At a robot's elbow one body holds the joint's gear unit, four motors and the forearm. Datum: elbow axis (y) and the forearm's middle plane; x along the forearm, z up.

- Elbow gear unit: seat at y = 143, body 280 mm reaching 55 mm in, 24 M12 on a 304 mm circle.
- Its motor, coaxial: seat at y = 3, spigot 114.3, four M12 on 200.
- Forearm: seat at x = 270, centred at z = 225; pilot 160, M12 every 30° on 220 from 15° (y toward z), but none at 135° and 165°.
- Three wrist motors, 130 mm square: seats at x = 160, at (y, z) = (−87.5, 293), (46, 293) and (−23.6, 160); spigot 110, four M8 on 145. Their pinions mesh with wheels on the forearm's axis, in grease.
- Stop block: seat at y = 116, radius 214, centred 37.5° above the forearm's direction; three M16 screws 7° above its middle and 3° and 13° below, 10 mm dowels 2° above and 8° below; takes 51 kN.
- Cable bracket: seat at y = 118, two M8 at (x, z) = (185, 202) and (223, 202).
- Cable guard: seat at z = 182, two M6 at (x, y) = (−22, 72) and (−46, 72).
- Air regulator: two M6 at y = 100, (x, z) = (246, 20) and (200, −38), in a seat that looks 38.5° below the forearm's direction.
- Limit switch dogs: six M8 at y = 143, radius 171, every 20° from 10° below the forearm's direction to 90° above it.
- Joint torque: 4.6 kN m steady, 11 at peak.
- Dust and oil mist.
- 1,500 a year.

Two grease rooms at right angles, with seats that look six ways, make this a cored casting. I use ductile iron, sand cast, because peak torque and stop blows pass through it.

A drum of 360 mm surrounds the elbow gear unit and leaves 40 mm of wall outside its bore. The 24 M12 screws hold 24 × 65 × 0.12 × 0.152 = 28 kN m by friction, against 11.

The gear case stands ahead of and above the drum. Its three motor pads are raised, so that one milling level finishes them. Each motor has its own bore, wide enough for its pinion to pass, and all three open into one gear room. The forearm's pilot bore opens that room from the front.

Two webs, each 36 mm thick, tie drum and gear case together. The one whose face is at y = 118 also carries the stop block in a shallow pocket, with three M16 threads and two 10 mm dowel holes. Tapped ports let grease in and out of both rooms.

The part in build123d (millimetres):

```python
"""Elbow housing."""

import math
from collections import namedtuple
from functools import cache
from build123d import *

ELBOW_RISE = 225
STOCK, DRAFT = 4, 1.5  # machining stock and draft of the castings
LEAD = 0.5
GLAND_W = 3
GLAND_DEEP = 1.95
PITCH = {4: 0.7, 5: 0.8, 6: 1, 8: 1.25, 10: 1.5, 12: 1.75, 16: 2, 20: 2.5, 24: 2}
Key = namedtuple("Key", "shaft w h sunk length")  # DIN 6885
MAIN_KEY = Key(35, 10, 8, 5, 32)
WRIST_KEY = Key(24, 8, 7, 4, 22)
Plug = namedtuple("Plug", "name kind d rise run")  # rise, run: to where the cable leaves an angled one
MAIN_PLUG = Plug("main power", "M40 9", 46, 26, 64)
WRIST_PLUG = Plug("power", "M23 6", 28, 16, 40)
Motor = namedtuple("Motor", "side plate length spigot pcd screw collar shaft key plug")
MAIN_MOTOR = Motor(174, 18, 215, 114.3, 200, 12, 16, 56, MAIN_KEY, MAIN_PLUG)
WRIST_MOTOR = Motor(130, 12, 155, 110, 145, 8, 12, 46, WRIST_KEY, WRIST_PLUG)
Reducer = namedtuple("Reducer", "flange pcd bolts screw body thick spigot back end out carrier bore module sun planet pins gear")
J3_RV = Reducer(325, 304, 24, 12, 280, 24, 55, -55, 38, 52, 250, 40, 1.5, 20, 74, 52, 14)
RING_R, RING_Y, RING_BACK, J3_MOTOR_Y = 180, 143, 50, 3
MOTOR_X = 160
ROOT_X = 270
ROOT_R = 125
SPUR = 2  # module of the wrist's spur gears
Stage = namedtuple("Stage", "pinion wheel angle start end")  # teeth, the motor's bearing from +y, the faces along the forearm
J4_STAGE, J5_STAGE, J6_STAGE = Stage(37, 74, 142, 236, 254), Stage(29, 53, 56, 212, 230), Stage(27, 42, 250, 190, 207)
J3_RANGE = (-65, 170)
J3_STOP_R = 214
J3_STOP_Y = 116
NOTCH = 32


def facing(way, x=0, y=0, z=0, turn=0):
    """The plane through a point that looks along an axis."""
    normal = Vector(*[(way[1] == axis) * (1 if way[0] == "+" else -1) for axis in "XYZ"])
    across = Vector(0, 1, 0) if way[1] == "X" else Vector(1, 0, 0)
    return Plane((x, y, z), across.rotate(Axis((0, 0, 0), normal), turn), normal)


def polar(r, angle):
    return r * math.cos(math.radians(angle)), r * math.sin(math.radians(angle))


def ring(pcd, count, start=None):
    return [polar(pcd / 2, (180 / count if start is None else start) + 360 * k / count) for k in range(count)]


def grid(xs, ys):
    return [(x, y) for x in xs for y in ys]


def outline(corners):
    """A face from corners (x, y) or (x, y, radius)."""
    runs = []
    for before, here, after in zip(corners[-1:] + corners[:-1], corners, corners[1:] + corners[:1]):
        p = Vector(*here[:2])
        if len(here) < 3:
            runs.append((p,))
            continue
        u, v = (Vector(*before[:2]) - p).normalized(), (Vector(*after[:2]) - p).normalized()
        half = math.acos(u.dot(v)) / 2
        leg, rise = here[2] / math.tan(half), here[2] / math.sin(half) - here[2]
        runs.append((p + u * leg, p + (u + v).normalized() * rise, p + v * leg))
    return joined(runs)


def belt(circles, grow=0):
    """A face whose edge runs anticlockwise round circles (x, y, radius); a negative radius is a hollow."""
    circles = [(Vector(x, y), r + grow) for x, y, r in circles]
    normals = [math.degrees(math.atan2((b - a).Y, (b - a).X) - math.acos((ra - rb) / (b - a).length))
               for (a, ra), (b, rb) in zip(circles, circles[1:] + circles[:1])]
    runs = []
    for (centre, r), come, go in zip(circles, normals[-1:] + normals[:-1], normals):
        sweep = (go - come) % 360 if r > 0 else -((come - go) % 360)
        runs.append([centre + Vector(*polar(r, come + sweep * f)) for f in (0, 0.5, 1)])
    return joined(runs)


def joined(runs):
    """A face from points and three-point arcs, with lines between them."""
    edges = []
    for run, following in zip(runs, runs[1:] + runs[:1]):
        if len(run) == 3:
            edges.append(Edge.make_three_point_arc(*run))
        if (following[0] - run[-1]).length > 1e-6:
            edges.append(Edge.make_line(run[-1], following[0]))
    face = Face(Wire(edges))
    return face if face.normal_at().Z > 0 else -face


def oblong(w, h, r, x=0, y=0):
    return outline([(x - w / 2, y - h / 2, r), (x + w / 2, y - h / 2, r), (x + w / 2, y + h / 2, r), (x - w / 2, y + h / 2, r)])


def spun(profile, plane=Plane.XY):
    """The solid of a half section [(r, z), ...] about a plane's normal."""
    return plane.location * Solid.revolve(Plane.XZ * outline(profile), 360, Axis.Z)


def turned(profile, plane=Plane.XY, mode=Mode.ADD):
    revolve(plane.location * (Plane.XZ * outline(profile)), Axis(plane.origin, plane.z_dir), mode=mode)


def sleeve(bore, d, start, end):
    return [(bore / 2, start), (d / 2, start), (d / 2, end), (bore / 2, end)]


def slab(face, plane, thick, edge=0, taper=0, both=True):
    """An extrusion with rounded rims."""
    with BuildPart() as part:
        extrude(plane * face, thick, dir=plane.z_dir, taper=taper)
        ends = part.faces().filter_by(plane).sort_by(Axis(plane.origin, plane.z_dir))
        if edge:
            fillet(ends[-1].edges() + (ends[0].edges() if both else []), edge)
    return part.part


Bore = namedtuple("Bore", "plane d depth island over lead", defaults=(0, 0, STOCK + 4, None))  # lead: depth of the chamfered mouth of a fit
Pocket = namedtuple("Pocket", "plane face depth over", defaults=(0, STOCK + 4))
Flat = namedtuple("Flat", "plane face depth over", defaults=(0, STOCK + 4))  # open on all sides
Holes = namedtuple("Holes", "plane spots d depth thread sink over ream funnel", defaults=(0, None, 0, False, 0))  # funnel: a countersink of 90 degrees


def tapped(plane, spots, size, thread, **more):
    return Holes(plane, spots, size, thread + 3 * PITCH[size], thread, **more)


def gland(plane, bore, sunk=0):
    """The recess for an O-ring round a bore or pilot."""
    return Bore(plane, bore + 2 * GLAND_W, sunk + GLAND_DEEP)


def tap_drill(size):
    return round(size - PITCH[size] + 0.01, 1)


def machine(features):
    """Cuts faces, seats, pockets and holes from the part that is being built."""
    for f in features:
        if isinstance(f, Bore):
            r, inner = f.d / 2, f.island / 2
            wall = [(r, f.over)] if f.lead is None or inner else [(r, -f.lead - LEAD), (r + LEAD, -f.lead), (r, -f.lead), (r, f.over)]
            core = [(inner, f.over)] if f.lead is None or not inner else [(inner, f.over), (inner, -f.lead), (inner - LEAD, -f.lead), (inner, -f.lead - LEAD)]
            turned([(inner, -f.depth), (r, -f.depth), *wall, *core], f.plane, Mode.SUBTRACT)
        elif isinstance(f, Holes):
            r, core = f.d / 2, (tap_drill(f.d) if f.thread else f.d) / 2
            shape = [(0, -f.depth - core * math.tan(math.radians(20))), (core, -f.depth)]
            shape += [(core, -f.thread), (r, -f.thread)] if f.thread else []
            mouth = [(r, r - f.funnel / 2), (f.funnel / 2, 0)] if f.funnel else [(r, f.over)]
            shape += [(r, -f.sink[1]), (f.sink[0] / 2, -f.sink[1]), (f.sink[0] / 2, f.over)] if f.sink else mouth
            hole = spun(shape + [(0, f.over)])
            add([f.plane.location * Pos(x, y) * hole for x, y in f.spots], mode=Mode.SUBTRACT)
        else:
            extrude(f.plane.offset(-f.depth) * f.face, f.depth + f.over, dir=f.plane.z_dir, mode=Mode.SUBTRACT)


def case_bolts(rv):
    return ring(rv.pcd, rv.bolts)


def motor_bolts(motor):
    return ring(motor.pcd, 4)


def motor_spot(stage):
    return polar(SPUR * (stage.pinion + stage.wheel) / 2, stage.angle)


STAGES = (J4_STAGE, J5_STAGE, J6_STAGE)
RING, J3_MOUNT, ROOT = facing("+Y", y=RING_Y), facing("-Y", y=J3_MOTOR_Y), facing("+X", ROOT_X, 0, ELBOW_RISE)
MOUNTS = [facing("-X", MOTOR_X, y, ELBOW_RISE + z) for y, z in map(motor_spot, STAGES)]
ROOT_BOLTS, ROOT_PILOT = ring(220, 12), 160
J3_PORTS = tapped(facing("-Y", y=RING_BACK), [(-120, 0), (0, -120)], 12, 25, sink=(24, 2), over=2)
GEAR_INLET = Holes(facing("+Z", 215, -20, ELBOW_RISE + 131), [(0, 0)], 12, 60, 20, (24, 2), 2)
GEAR_OUTLET = Holes(facing("-Y", 212, -106, ELBOW_RISE - 52), [(0, 0)], 12, 52, 20, (24, 2), 12)
J3_STOP_SEAT = facing("+Y", y=J3_STOP_Y, turn=sum(J3_RANGE) / 2 - 90)
J3_STOP_HALF = 180 - (J3_RANGE[1] - J3_RANGE[0]) / 2 - NOTCH - 6  # its buffers meet the arm 2 degrees beyond the range
J3_STOP_BOLTS, J3_STOP_PINS = [polar(J3_STOP_R, a) for a in (-7, 3, 13)], [polar(J3_STOP_R, a) for a in (-2, 8)]


def j3_stop_outline(grow, corner):
    with BuildSketch() as sketch:
        Circle(J3_STOP_R + 20 + grow)
        Circle(J3_STOP_R - 20 - grow, mode=Mode.SUBTRACT)
        add(outline([(0, 0), *(polar(400, side * (J3_STOP_HALF + grow / 3)) for side in (-1, 1))]), mode=Mode.INTERSECT)
        fillet(sketch.vertices(), corner)
    return sketch.face()


ELBOW_CUTS = [
    Bore(RING, 2 * RING_R + 4),
    Pocket(J3_STOP_SEAT, j3_stop_outline(3, 11), over=3),
    tapped(J3_STOP_SEAT, J3_STOP_BOLTS, 16, 23),
    Holes(J3_STOP_SEAT, J3_STOP_PINS, 10, 22, ream=True),
    Bore(RING, J3_RV.body, J3_RV.spigot + 1, lead=0),
    tapped(RING, case_bolts(J3_RV), 12, 24),
    tapped(RING, [polar(171, a) for a in (-90, -70, -50, -30, -10, 10)], 8, 12),  # for limit switch dogs
    Flat(J3_MOUNT, oblong(186, 186, 20)),
    Bore(J3_MOUNT, MAIN_MOTOR.spigot, 12, lead=0),
    tapped(J3_MOUNT, motor_bolts(MAIN_MOTOR), 12, 22),
    J3_PORTS, GEAR_INLET, GEAR_OUTLET,
    Bore(ROOT, 2 * ROOT_R + 10),
    gland(ROOT, ROOT_PILOT),
    Bore(ROOT, ROOT_PILOT, ROOT_X - J6_STAGE.start + 4, lead=GLAND_DEEP),
    Flat(facing("-X", MOTOR_X, 0, ELBOW_RISE), outline([(-155, -137), (114, -137), (114, 0), (44, 0), (44, 132), (-92, 132), (-92, 0), (-155, 0)])),
    *[cut for mount, stage in zip(MOUNTS, STAGES) for cut in (
        Bore(mount, WRIST_MOTOR.spigot, 10, lead=0),
        Bore(mount, SPUR * (stage.pinion + 2) + 8, stage.end - MOTOR_X + (14 if stage is J6_STAGE else 3)),
        tapped(mount, motor_bolts(WRIST_MOTOR), 8, 15))],
]
ROOT_BOLTS = [p for p in ROOT_BOLTS if math.dist(p, motor_spot(J4_STAGE)) > 55]  # none over the J4 pinion
ELBOW_CUTS.append(tapped(ROOT, ROOT_BOLTS, 12, 23))
WEB_Y, WEB_SLOPE = 118, [Vector(125, 100, -122), Vector(ROOT_X - 8, 100, 50)]
SHELF_X = 191
SHELF_Z = 228
SHELF, SHELF_BOLTS = Plane((SHELF_X, WEB_Y, SHELF_Z), (0, 0, 1), (0, 1, 0)), grid((-26,), (-6, 32))
GUARD, GUARD_BOLTS = facing("+Z", -14, 128, RING_R + 2, turn=90), grid((-56,), (8, 32))
WEB_EDGE = Plane(WEB_SLOPE[0] * 0.32 + WEB_SLOPE[1] * 0.68, WEB_SLOPE[1] - WEB_SLOPE[0], Vector(0, 1, 0).cross(WEB_SLOPE[1] - WEB_SLOPE[0]))
REGULATOR, REGULATOR_BOLTS = WEB_EDGE.offset(6), [(-37, 0), (37, 0)]
ELBOW_DRILLED = [tapped(SHELF, SHELF_BOLTS, 8, 15), tapped(GUARD, GUARD_BOLTS, 6, 13), tapped(REGULATOR, REGULATOR_BOLTS, 6, 12)]


@cache
def elbow_drum():
    with BuildPart() as part:
        back = RING_BACK - RING_Y
        turned([(0, back), (RING_R - 3, back, 18), (RING_R, STOCK), (0, STOCK)], RING)
        add(slab(oblong(182, 182, 22), J3_MOUNT.offset(-52), 52 + STOCK, 0, DRAFT))
        web = [(60, -60, 10), *((p.X, p.Z, 30) for p in WEB_SLOPE), (ROOT_X - 8, 215, 10), (MOTOR_X + 8, 215, 10), (MOTOR_X + 8, 168, 20), (40, 168, 10)]
        add(slab(outline(web), facing("-Y", y=WEB_Y), 36, 6))
        add(slab(belt([(176, -29, 7), (241, 54, 7)]), facing("-Y", y=WEB_Y + 7), 16, 4))  # a rib along the web's edge
        extrude(GUARD * oblong(70, 86, 8, x=-37), -24)
        extrude(REGULATOR * oblong(104, 30, 6), -14)
        add(slab(outline([(60, -40, 10), (ROOT_X - 14, 95, 20), (ROOT_X - 14, 135, 10), (MOTOR_X + 14, 135, 10), (MOTOR_X + 14, 84, 10), (60, 40, 10)]), facing("-Y", y=58), 36, 6))
    return part.part


@cache
def elbow_gearcase():
    with BuildPart() as part:
        spots = [motor_spot(stage) for stage in STAGES]
        with BuildSketch() as pads:
            for y, z in spots:
                add(oblong(WRIST_MOTOR.side + 6, WRIST_MOTOR.side + 4, 14, y, z))
            Circle(60)
        extrude(facing("+X", MOTOR_X + 1, 0, ELBOW_RISE) * pads.face(), 25)
        extrude([mount.offset(-2) * oblong(WRIST_MOTOR.side - 2, WRIST_MOTOR.side - 2, 22) for mount in MOUNTS], 2 + STOCK)
        shell = belt([(*spots[1], 62), (*spots[0], 62), (-6, -6, 112), (6, -6, 112)])
        add(slab(shell, facing("+X", MOTOR_X + 6, 0, ELBOW_RISE), ROOT_X - MOTOR_X - 9, 12))
        turned([(0, -34), (ROOT_R - 12, -34), (ROOT_R, -22, 8), (ROOT_R, STOCK), (0, STOCK)], ROOT)
    return part.part


@cache
def elbow_rooms():
    """The grease baths of J3 and of the wrist's spur gears, as cast"""
    floor = J3_RV.back - J3_RV.gear - 8
    j3 = spun([(0, 40), (134, 40), (136, STOCK), (133, floor, 6), (60, floor, 12), (53, J3_MOTOR_Y - RING_Y + 14), (51, -180), (0, -180)], RING)
    with BuildPart() as gears:
        turned(sleeve(0, ROOT_PILOT - 2 * STOCK, J6_STAGE.start - ROOT_X, 40), ROOT)
        for mount, stage in zip(MOUNTS, STAGES):
            turned(sleeve(0, SPUR * (stage.pinion + 2), MOTOR_X - stage.end + 1, 40), mount)
    return j3, gears.part


with BuildPart() as part:
    add([elbow_drum(), elbow_gearcase()])
    add(elbow_rooms(), mode=Mode.SUBTRACT)
    machine(ELBOW_CUTS + ELBOW_DRILLED)

result = part.part
```
